A small water tank in a window cleaning robot is made in two halves; this is the upper one. Datum: centre of the tank's outer arc, at the glass; z off the glass.
- The lower half, in ABS, ends in a flat rim 1.5 mm wide at z 36. Its outline is an arc of 66 mm radius, cut by a straight wall 34.4 mm from the datum, with 4.5 mm corners.
- The lower half holds about 24 ml; the whole tank must hold 50 ml.
- Two ribs of the robot's cover keep the tank down. They end at z 52.8, about 45 mm from the datum and 18 mm to each side. Come within 0.5 mm of them without force.
- The joint stays watertight in every position of the robot, for good; the tank is never opened.
- 30,000 a year.

A joint that is never opened needs no gasket. The top is moulded in ABS like the lower half, so the two can be welded by ultrasound.

A flange 1.5 mm thick follows the rim, with a ridge 0.3 mm high under its middle that melts first. The walls above are set in by 1.6 mm, so the welding horn can press on the flange straight over the ridge. Below the flange a tongue drops inside the rim with 0.1 mm of play. It centres the top and keeps the melt out of the water.

Walls and roof are 1.2 mm, because the water weighs only half a newton. As moulded, the roof would reach z 52.8. It sinks by the ridge's 0.3 mm in welding and so ends just under the ribs. The top then adds almost 28 ml, less what its tongue takes up, which brings the tank to about 51 ml.

The part in CadQuery (millimetres):

```python
"""Tank top. The brief's datum lies at x = 75, y = 0, z = 0."""

import math
import cadquery as cq

PAD_X = 75
SEAM_Z = 36
THIN = 1.5
RIB = 1.2
DRAFT = 1
RIDGE_H, RIDGE_W = 0.3, 0.5  # energy director of the ultrasonic welds
TANK_X = 109.4
TANK_R = 66
TANK_TOP = 52.8


def lean(height, angle=DRAFT):
    return abs(height) * math.tan(math.radians(angle))


def prism(sketch, z0, z1, draft=DRAFT):
    """Extrudes a sketch from z0 to z1; it narrows toward z1 by the draft."""
    return cq.Workplane("XY", origin=(0, 0, z0)).placeSketch(sketch).extrude(z1 - z0, taper=draft)


def weld_ridge(outline, inset, z):
    """An energy director under a face at z, inset from the edge. It is drawn unmelted; in welding the piece sinks by its height."""
    flank = 30
    ridge = prism(outline(inset - RIDGE_W / 2), z, z - RIDGE_H, flank)
    return ridge.cut(prism(outline(inset + RIDGE_W / 2 - lean(RIDGE_H, flank)), z - RIDGE_H, z, flank))


def tank_outline(inset=0):
    x, r = TANK_X + inset, TANK_R - inset
    y = math.sqrt(r**2 - (x - PAD_X) ** 2)
    return (
        cq.Sketch()
        .segment((x, y), (x, -y))
        .arc((x, -y), (PAD_X + r, 0), (x, y))
        .assemble()
        .vertices()
        .fillet(4.5 - inset)
        .reset()
    )


flange, step = SEAM_Z + RIDGE_H, THIN + 0.1
tank = prism(tank_outline(step), flange, TANK_TOP).faces(">Z").edges().fillet(2)
# The horn bears on the flange, straight over the ridge; the tongue locates it and keeps the melt out
tank = (
    tank.union(prism(tank_outline(), flange, flange + THIN, 0))
    .union(weld_ridge(tank_outline, THIN / 2, flange))
    .union(prism(tank_outline(step), flange, SEAM_Z - 1, 2))
    .cut(prism(tank_outline(step + RIB), SEAM_Z - 1, TANK_TOP - RIB))
)

result = tank
```
